- Quantity: 500,000 a year, ten on each toy scissor lift.
- Sits on a smooth 2 mm steel shaft with 0.3 mm end chamfers and keeps rails, links and a pair of plates in place along it.
- A child pushes it on by hand and slides it either way to set the play. After that it must stay where it was left.
- Some bear beside a 2.4 mm slot, which they must not enter; others beside a 2.15 mm hole.
- The shaft runs 7 mm above the base, which the collar must clear.
- Sideways forces are small, about 1 N. Splashes are likely.
- No tools and no features on the shaft to help.

Friction alone has to hold it, yet a child must be able to move it. I mould it in HDPE with a 1.9 mm bore, 0.1 mm under the shaft. The bore stretches by about 5%, which HDPE takes without cracking. A brittle plastic could split. The grip will ease somewhat with time, so the holding force needs a test after storage.

The length of 3 mm gives the bore enough hold to sit straight. Chamfers of 0.3 mm at both ends match the shaft's own and let it start by hand from either side.

The wide face is 5.2 mm across, so it covers the 2.4 mm slot with 1.4 mm on each side and clears the base by 4.4 mm. The body tapers to 4.8 mm for release from the mould, and the narrow end is rounded to 0.5 mm.

CAD program (build123d, mm):

```python
"""Collar."""

from build123d import *

LEAD_IN = 0.3
COLLAR = dict(d=5.2, length=3, bore=1.9)  # the bore grips the smooth shaft
SLEEVE_TAPER, SLEEVE_R = 0.4, 0.5
CENTRED_ON_FLOOR = (Align.CENTER, Align.CENTER, Align.MIN)
size = COLLAR

with BuildPart() as body:
    Cone(size["d"] / 2, (size["d"] - SLEEVE_TAPER) / 2, size["length"], align=CENTRED_ON_FLOOR)
    fillet(body.edges().group_by(Axis.Z)[-1], SLEEVE_R)
    Hole(size["bore"] / 2)
    chamfer(body.faces().filter_by(GeomType.CYLINDER)[0].edges().filter_by(GeomType.CIRCLE), LEAD_IN)

result = body.part
```
